Lower half of the gear housing in a small cleaning robot.

- Datum: main shaft axis; x along the left arm, heights above the floor, mm.
- Main shaft 3 across at (0, 0). Brush spindles with 8 mm journals at (90, 0) and (-72.8, 52.9).
- Fixed 2 mm gear pins at (33, 0), (61, 0), (-24.3, 17.6), (-48.5, 35.3) and (17.2, -14.5). Gear hubs start at height 37.3; the largest gear is 32 across.
- Motor: can 24.2 across, 18.3 over flats, 30.8 long, axis along x at y = -28.5, height 44.3. Its face, with an 8 mm boss, is at x = 30. It must be air-cooled. A worm 10 across on its shaft reaches to x = 12, and two terminals stand 3.5 out of its back.
- A cover closes the housing at height 44.3 and steadies the upper ends of the pins, shaft and spindles.
- Below, a turning washer (54 outside, 48 inside) pushes up at height 33.5 with 2.8 N. The 72 mm well round it must be shut against the fan's filtered exhaust, which fills the case.
- Four posts 5.6 across, tops at 33.5: (24, -47.5), (68, 24), (-40.9, 59.4), (-64.3, 17.0).
- Tooth forces to 8 N, shafts to 300 rpm.
- 200,000 a year.

All shafts and the motor have to be placed from one piece, so that no tolerance between parts adds to the gear centres. I mould it in ABS as an open tray, parted at its underside.

The floor is 1.6 mm thick and the arms are 35 mm wide inside, 1.5 mm clear of the largest gear on each side. Raised seats end at 37.2, which leaves the hubs 0.1 mm. Pins press 2.7 mm deep into them. At these speeds the shaft and spindles can run in plain moulded holes with grease.

The split lies on the motor's axis, so a half-round notch in a wall takes the boss and a rib holds the can's round sides, without undercuts. Windows 11 mm long on both sides of the rib bare the can to moving air.

Under the main shaft the floor widens to a disc 76.6 mm across, which shuts the well and gives the washer its sliding face. Cups 1.5 mm deep slip over the four posts and locate the tray before it is screwed down.

The model, in CadQuery:

```python
"""Gear tray."""

from math import cos, radians, sin, sqrt, tan
import cadquery as cq

WALL = 1.8  # round the turret's well
THIN = 1.5  # inner housings
RIB_DRAFT = 0.6
PLAY = 0.2  # between mouldings, and in running fits on the diameter
LIGHT_PRESS = 0.03
LEAD_IN = 0.3
PILOT = 2
CLEAR = 2.9
BOSS = 5.6
TURRET_D = 70
TURRET_TOP = 32.5
WELL_GAP = 1.5
SHAFT_D = 3
WASHER_H = 1
ARM_ANGLE, ARM_L = 18, 90  # places the brushes
MODULE = 1
MAIN_TEETH, SMALL_TEETH, STEP_TEETH = 30, 28, 15
WORM_TEETH = 20
WORM_D = 8
TRAY_Z = TURRET_TOP + WASHER_H
TRAY_FLOOR, EAR_TOP = TRAY_Z + 1.6, TRAY_Z + 2.4
SEAT_Z = 37.3
HUB_D = 5.6
SPLIT_Z = 44.3  # the housing parts on the motor's axis
PIN_D = 2
PIN_Z = 34.5
ARM_W, BAY_X, BAY_Y = 35, 5, -41  # inside the housing
MOTOR_X, CRADLE_X = 30, 47
COOLING_L, COOLING_Y, COOLING_RAIL = 11, -19.5, 3.4  # windows on both sides of the cradle, and the wall left beside them
SPINDLE_HIGH = 8
MOTOR_280 = (24.2, 18.3, 30.8, 6, 3.5, 10, 8, 2)


def polar(r, angle, about=(0, 0)):
    return about[0] + r * cos(radians(angle)), about[1] + r * sin(radians(angle))


def lean(height, draft):
    return height * tan(radians(draft))


def right_arm(x, y):
    """The mirror image, on the right arm of the gear housing, of a place on the left arm."""
    return polar(y, 90 - 2 * ARM_ANGLE, polar(x, 180 - 2 * ARM_ANGLE))


def centres(a, b):
    return MODULE * (a + b) / 2


MAIN_AT = (0, 0)
LEFT_AT = [(ARM_L - centres(MAIN_TEETH, SMALL_TEETH) - k * centres(SMALL_TEETH, SMALL_TEETH), 0) for k in (1, 0)]
RIGHT_AT = [right_arm(k * centres(MAIN_TEETH, MAIN_TEETH), 0) for k in (1, 2)]
SPINDLES_AT = [(ARM_L, 0), right_arm(ARM_L, 0)]
STEP_X = (centres(STEP_TEETH, MAIN_TEETH) ** 2 - centres(STEP_TEETH, SMALL_TEETH) ** 2 + LEFT_AT[0][0] ** 2) / (2 * LEFT_AT[0][0])
STEP_AT = (STEP_X, -sqrt(centres(STEP_TEETH, MAIN_TEETH) ** 2 - STEP_X ** 2))
WORM_Y = STEP_AT[1] - (MODULE * WORM_TEETH + WORM_D) / 2
BAY_END = MOTOR_X + MOTOR_280[2] + 2 * PLAY
CLOSE_OUT, HUMP_OUT, MOUNT_OUT = 3, 4.3, 6.5  # screws outside the housing's inner face
CLOSE_AT = [(12, BAY_Y - HUMP_OUT), (CRADLE_X, BAY_Y - HUMP_OUT), (82, ARM_W / 2 + CLOSE_OUT),
            right_arm(82, -ARM_W / 2 - CLOSE_OUT), right_arm(40, ARM_W / 2 + CLOSE_OUT)]
MOUNT_AT = [(24, BAY_Y - MOUNT_OUT), (68, ARM_W / 2 + MOUNT_OUT), right_arm(68, ARM_W / 2 + MOUNT_OUT), right_arm(62, -ARM_W / 2 - MOUNT_OUT)]


def rounded(size, *places):
    """Rectangles (width, depth, corner radius)."""
    width, depth, radius = size
    return cq.Workplane().pushPoints(places).rect(width - 2 * radius, depth - 2 * radius).offset2D(radius)


def discs(d, *places):
    return cq.Workplane().pushPoints(places or [(0, 0)]).circle(d / 2)


def drafted(outline, z0, z1, draft=RIB_DRAFT):
    """Extrudes an outline from z0 to z1; it narrows on the way by the draft."""
    body = outline.extrude(abs(z1 - z0), taper=draft)
    if z1 < z0:
        body = body.mirror("XY")
    return body.translate((0, 0, z0))


def bore(d, z0, z1, *places, lead_in=LEAD_IN, draft=0):
    """Pin holes from z0 to z1, chamfered at z0."""
    step = lead_in if z1 > z0 else -lead_in
    pin = (
        cq.Workplane("XZ")
        .polyline([(0, z0), (d / 2 + lead_in, z0), (d / 2, z0 + step), (d / 2 - lean(abs(z1 - z0), draft), z1), (0, z1)])
        .close()
        .revolve(360, (0, 0, 0), (0, 1, 0))
    )
    return cq.Workplane().newObject([pin.val().moved(cq.Location((x, y, 0))) for x, y in places])


def pilot(z0, z1, *places):
    """Cored holes for the tapping screws."""
    return bore(PILOT + 0.06, z0, z1, *places, draft=0.5)


def housing_outline(grow=0):
    r, corner = ARM_W / 2 + grow, 2 + grow
    left, right, front = BAY_X - grow, BAY_END + grow, BAY_Y - grow
    between = 90 - ARM_ANGLE  # halfway from one arm to the other
    return (
        cq.Workplane()
        .moveTo(*polar(r / sin(radians(between)), between))
        .lineTo(*right_arm(ARM_L, r))
        .threePointArc(right_arm(ARM_L + r, 0), right_arm(ARM_L, -r))
        .lineTo(*right_arm(0, -r))
        .threePointArc(polar(r, 270 - ARM_ANGLE), (0, -r))
        .lineTo(left, -r)
        .lineTo(left, front + corner)
        .threePointArc(polar(corner, 225, (left + corner, front + corner)), (left + corner, front))
        .lineTo(right - corner, front)
        .threePointArc(polar(corner, 315, (right - corner, front + corner)), (right, front + corner))
        .lineTo(right, -r)
        .lineTo(ARM_L, -r)
        .threePointArc((ARM_L + r, 0), (ARM_L, r))
        .close()
    )


def ears(places, d, reach):
    """Lugs round screws beside the housing, each running in toward its wall."""
    outline = cq.Workplane()
    for x, y in places:
        across = 90 if x > 0 else 90 - 2 * ARM_ANGLE
        inward = across if y * sin(radians(across)) + x * cos(radians(across)) < 0 else across + 180
        outline = outline.pushPoints([polar(reach / 2, inward, (x, y))]).slot2D(reach + d, d, inward)
    return outline


def motor_walls(z0):
    """The wall that takes the motor's boss and the rib that cradles its can, from z0 to the split."""
    can, boss = MOTOR_280[0], MOTOR_280[6]
    wall = drafted(rounded((1.6, 22.5, 0.3), (MOTOR_X - 0.8, BAY_Y + 10.5)), z0, SPLIT_Z)
    cradle = drafted(rounded((1.6, 28.5, 0.3), (CRADLE_X, BAY_Y + 13.5)), z0, SPLIT_Z)
    wall = wall.cut(cq.Workplane("YZ", origin=(MOTOR_X - 3, WORM_Y, SPLIT_Z)).circle(boss / 2 + 0.05).extrude(6))
    cradle = cradle.cut(cq.Workplane("YZ", origin=(CRADLE_X - 3, WORM_Y, SPLIT_Z)).circle(can / 2 + 0.05).extrude(6))
    return wall.union(cradle)


def terminal_notch(side):
    return drafted(rounded((6, 19, 0.5), (BAY_END + 1.5, WORM_Y)), SPLIT_Z, SPLIT_Z + side * 4.4, 2)


def cooling_windows(y0, y1):
    """They lay the motor's can bare to the air that the fan drives round the case."""
    return rounded((COOLING_L, y1 - y0, 1), *[(CRADLE_X + s * (COOLING_L / 2 + THIN), (y0 + y1) / 2) for s in (-1, 1)])


seat, pins = SEAT_Z - 0.1, [*LEFT_AT, *RIGHT_AT, STEP_AT]
tray = (
    drafted(housing_outline(THIN + 0.1), TRAY_Z, SPLIT_Z)
    .union(drafted(discs(TURRET_D + 2 * (WELL_GAP + WALL)), TRAY_Z, TRAY_FLOOR))  # shuts the turret's well against the exhaust, and bears on the thrust washer
    .union(drafted(ears(MOUNT_AT, BOSS + 3, MOUNT_OUT - 2), TRAY_Z, EAR_TOP))
    .union(drafted(ears(CLOSE_AT[:2], 2.6, HUMP_OUT - 2), TRAY_Z, SPLIT_Z))
    .cut(drafted(cooling_windows(BAY_Y - 2.5, BAY_Y + 2), SPLIT_Z, TRAY_Z + COOLING_RAIL))
    .union(drafted(discs(BOSS + 0.2, *CLOSE_AT), TRAY_Z, SPLIT_Z))
    .cut(drafted(housing_outline(), SPLIT_Z, TRAY_FLOOR))
    .cut(drafted(cooling_windows(BAY_Y + 2, COOLING_Y), TRAY_FLOOR, TRAY_Z))
    .union(motor_walls(TRAY_FLOOR))
    .cut(terminal_notch(-1))
)
# seats of the gears
tray = (
    tray.union(drafted(discs(HUB_D, *pins), TRAY_FLOOR, seat))
    .union(drafted(discs(SHAFT_D + 3.6, MAIN_AT), TRAY_FLOOR, seat))
    .union(drafted(discs(SPINDLE_HIGH + 3.2, *SPINDLES_AT), TRAY_FLOOR, seat))
    .cut(bore(PIN_D - LIGHT_PRESS, seat, PIN_Z, *pins))
    .cut(bore(SHAFT_D + PLAY, TRAY_Z, seat, MAIN_AT))
    .cut(drafted(discs(SPINDLE_HIGH + PLAY, *SPINDLES_AT), seat, TRAY_Z))
    .cut(bore(SPINDLE_HIGH, seat, seat - 1, *SPINDLES_AT, lead_in=0.4))
)
# cups that slip over the base's posts, screw holes
tray = (
    tray.union(drafted(discs(BOSS + 2.8, *MOUNT_AT), TRAY_Z, TRAY_Z - 1.5))
    .cut(bore(BOSS + PLAY, TRAY_Z - 1.5, TRAY_Z, *MOUNT_AT))
    .cut(bore(CLEAR, EAR_TOP, TRAY_Z, *MOUNT_AT, lead_in=0.1))
    .cut(pilot(SPLIT_Z, TRAY_FLOOR, *CLOSE_AT))
)

result = tray
```
